Design the base on which a robot's lifting column stands. Datum: the column's axis, y backward. One a year.

- Below: a 4 mm deck on two rails, which have M8 threads at x = ±115, y = -45 and 70. The deck's opening, which this part covers, is 194 mm wide from y = 87 to -81, and narrows to 132 mm at y = -101.
- Above: two posts at (±64, 27), M6 threads at y = 19 and 35; two rod feet, 36 mm square, at (±52, -27), M6 threads at (12, 12) and (-12, -12) from each centre.
- The lift motor hangs at (0, -70) with a 15.8 mm spigot and M4 threads at ±16, ±16 round it. Above it a bearing block is held by M6 screws at x = ±28 and a cover by M4 at ±59.
- A collar lies against both sides at x = ±130, with M4 screws at y = -56 and -20.
- Cables rise behind the posts, 60 x 35 mm about (0, 62); one thin lead rises at (-84, -74).
- Load: 300 N down, 40 N m tipping forward.

Nearly all the neighbours meet this part on two parallel faces, so I make it a plate: 12 mm 6061-T6, laser cut, with the holes drilled by coordinates on a milling machine; for one a year a jig doesn't pay.

The plate bridges the opening between the rails. With 300 N in the middle of a 230 mm span the moment is 17 N m, and the section left beside shaft hole and cable slot, about 147 mm wide, sees some 5 MPa. The tipping moment pulls two M8 screws with 40 / 0.115 = 350 N together. It also bends the plate: over the 54 mm between rod feet and posts it presses each foot down and pulls each post up with 40 / 0.054 / 2 = 370 N. The feet stand 63 mm from the rail's screws, which makes 23 N m in the front half; 88 mm of width is left there beside the shaft hole, and this adds 11 MPa. The posts stand 51 mm from the screws, which makes 19 N m in the rear half; on the 59 mm left beside the slot that is 13 MPa, but upward, against the 300 N. The most is thus about 16 MPa, in the front half, and 6061-T6 yields at 240 MPa. Strength is no issue; the thickness gives the collar's M4 threads 4 mm of metal above and below in the edge.

The sides lie at x = ±130 for the collar, and the front corners are cut back. Screws that come from below or go into threads below pass clearance holes. The bearing block's M6 and the cover's M4 have threads in the plate, so both come off from above. The cable slot is 64 x 36 mm, with round corners. Sharp edges would chafe the leads here and in the thin lead's hole, so I round both openings by 1 mm on both faces.

CAD program (OpenSCAD, mm):

```openscad
// Foot plate.

$fn = 96;
eps = 0.01;

SIDES = [-1, 1];
M4_PITCH = 0.7;  // ISO metric coarse
CLEAR_4 = 4.5;  // ISO 273 medium
CLEAR_6 = 6.6;
CLEAR_8 = 9;

RAIL_X = 115;
FOOT_T = 12;
FOOT_HALF_W = 130;
FOOT_Y = [-104, 95];
FOOT_BOLT_Y = [-45, 70];
FOOT_CABLE_SLOT = [32, [44, 80]];
STOP_CABLE_HOLE = [-84, -74];
CABLE_EDGE = 1;  // the rounding of both openings' edges
ROD_X = 52;
ROD_Y = -27;
ROD_FOOT_SCREW = 12;
POST_X = 64;
POST_Y = 27;
POST_SCREW = 8;
COLLAR_CORNER_Y = -72;
COLLAR_SCREW_Y = [-56, -20];
SCREW_Y = -70;
LIFT_MOTOR_SCREW = 16;
THRUST_BOLT_X = 28;
COVER_SCREW_X = 59;

CORNER_R = 5;
SLOT_R = 12;

// The two places that lie size to each side of about.
function pm(size, about = 0) = [about - size, about + size];

// Every point whose coordinates come from the two lists.
function grid(xs, ys) = [for (x = xs, y = ys) [x, y]];

POST_SCREWS = grid(pm(POST_X), pm(POST_SCREW, POST_Y));
ROD_FOOT_SCREWS = [for (x = pm(ROD_X), s = SIDES)
    [x + s * ROD_FOOT_SCREW, ROD_Y + s * ROD_FOOT_SCREW]];

module holes(d, points) {
    for (p = points)
        translate([p[0], p[1], -eps])
            cylinder(d = d, h = FOOT_T + 2 * eps);
}

// Blind threads, with the tap drill's hole three pitches deeper.
module tapped(d, pitch, depth) {
    translate([0, 0, -eps]) {
        cylinder(d = d, h = depth + eps);
        cylinder(d = d - pitch, h = depth + 3 * pitch + eps);
    }
}

// An opening around the corner centres, with rounded edges on both faces.
module cable_opening(centres, r) {
    step = 7.5;
    half = FOOT_T / 2;
    function flare(a) = [r + CABLE_EDGE * (1 - cos(a)), half - CABLE_EDGE * (1 - sin(a))];

    hull()
        holes(2 * r, centres);
    translate([0, 0, half])
        for (m = [0, 1], a = [0 : step : 90 - step]) {
            low = flare(a);
            high = flare(a + step);
            mirror([0, 0, m])
                hull()
                    for (c = centres)
                        translate(c)
                            rotate_extrude()
                                polygon([
                                    [0, low[1]], low, high,
                                    [high[0], half + eps], [0, half + eps]
                                ]);
        }
}

module outline() {
    offset(r = CORNER_R)
        offset(delta = -CORNER_R)
            polygon([
                [-FOOT_HALF_W, FOOT_Y[1]],
                [-FOOT_HALF_W, COLLAR_CORNER_Y + 6],
                [-72, FOOT_Y[0]],
                [72, FOOT_Y[0]],
                [FOOT_HALF_W, COLLAR_CORNER_Y + 6],
                [FOOT_HALF_W, FOOT_Y[1]]
            ]);
}

difference() {
    linear_extrude(FOOT_T)
        outline();

    holes(CLEAR_8, grid(pm(RAIL_X), FOOT_BOLT_Y));
    holes(CLEAR_6, concat(POST_SCREWS, ROD_FOOT_SCREWS));

    // sharp edges would chafe the leads
    cable_opening(
        grid(pm(FOOT_CABLE_SLOT[0] - SLOT_R),
             [FOOT_CABLE_SLOT[1][0] + SLOT_R, FOOT_CABLE_SLOT[1][1] - SLOT_R]),
        SLOT_R);
    cable_opening([STOP_CABLE_HOLE], 6);

    holes(16, [[0, SCREW_Y]]);
    holes(CLEAR_4, grid(pm(LIFT_MOTOR_SCREW), pm(LIFT_MOTOR_SCREW, SCREW_Y)));
    holes(6, grid(pm(THRUST_BOLT_X), [SCREW_Y]));
    holes(4, grid(pm(COVER_SCREW_X), [SCREW_Y]));

    for (s = SIDES, y = COLLAR_SCREW_Y)
        translate([s * FOOT_HALF_W, y, FOOT_T / 2])
            rotate([0, -s * 90, 0])
                tapped(4, M4_PITCH, 10);
}
```
